This is the long front member of a glass machine's left base. It joins three feet and carries the glass conveyors behind it and a guide beam in front. One per machine, 100 a year.

Datum: x from the left foot's centre, y back from the front plane, z up from the feet's tops.

- Feet, 150 mm wide, at x = 0, 1500 and 3000; welded.
- Four conveyor arms, 60 mm high, welded on at y = 80, z = 80, x = 278, 1778, 2793 and 3193. Any one may carry 4 kN, acting 80 mm behind its root.
- Two brackets on the front plane, centred at x = 2090 and 3140. Each takes four M8 screws, at ±65 mm and z = 30 and 130, and carries about 400 N.
- Sheet covers on the front plane: M6 screws at z = 40 and 130, x = -260, 335, 930, 990, 1650, 2310, 2370, 2912.5 and 3455.
- Stay within x = -300 to 3500.
- Dry workshop.

The arms load the beam behind its middle, so it must resist twist as well as bending. That calls for a closed section: S235 hollow section, 80 x 160 x 8 mm, sawn to 3765 mm. It ends 25 mm past the outer cover screws.

The 80 mm width spans from the front plane to the arms. The 160 mm height takes both rows of bracket screws with 30 mm left above and below.

Worst bending comes from 4 kN at x = 278: 4000 x 278 x 1222 / 1500 = 906 N m, about 7 MPa. Twist is 4000 x 120 mm = 480 N m, or 480,000 / (2 x 72 x 152 x 8) = 2.7 MPa. Strength therefore doesn't set the wall. The threads do: 8 mm gives an M8 screw one diameter of engagement, so no nuts are needed inside a closed tube.

All 26 holes are in the front wall and are drilled in one jig.

The part in CadQuery (millimetres):

```python
"""Left base beam, where it stands in the machine: the brief's datum lies at x = -3840, y = -195, z = 165."""

import cadquery as cq


def pair(half, middle=0):
    return middle - half, middle + half


def spread(first, last, count):
    pitch = (last - first) / (count - 1)
    return [first + k * pitch for k in range(count)]


FOOT_TOP = 165
CAP = 5
BASE_W, BASE_H, BASE_WALL = 80, 160, 8
BASE_FRONT = -195  # behind the cover
BASE_SPAN = (-4125, -360)
COVER_SEAMS = (-2880, -1500)  # the base's cover is folded in three lengths
BRACKET_X = (-1750, -700)
BRACKET_Z = 245

start, end = BASE_SPAN
cover_ends = (start - CAP, *COVER_SEAMS, end + CAP)
COVER_SPANS = list(zip(cover_ends, cover_ends[1:]))


def bar(w, h, radius):
    """A bar with rounded corners, along the beam's axis."""
    return (
        cq.Workplane("YZ", origin=(start, BASE_FRONT + BASE_W / 2, FOOT_TOP + BASE_H / 2))
        .rect(w, h)
        .extrude(end - start)
        .edges("|X")
        .fillet(radius)
    )


# A cold-formed hollow section, EN 10219.
beam = bar(BASE_W, BASE_H, 2 * BASE_WALL).cut(
    bar(BASE_W - 2 * BASE_WALL, BASE_H - 2 * BASE_WALL, BASE_WALL)
)

# Tapped holes for the screws, through the front wall
cover_points = [(x, z) for a, b in COVER_SPANS for x in spread(a + 30, b - 30, 3) for z in (205, 295)]
bracket_points = [(x, z) for middle in BRACKET_X for x in pair(65, middle) for z in pair(50, BRACKET_Z)]

for size, points in ((6, cover_points), (8, bracket_points)):
    holes = (
        cq.Workplane("XZ", origin=(0, BASE_FRONT, 0))
        .pushPoints(points)
        .circle(size / 2)
        .extrude(-BASE_WALL)
    )
    beam = beam.cut(holes)

result = beam
```
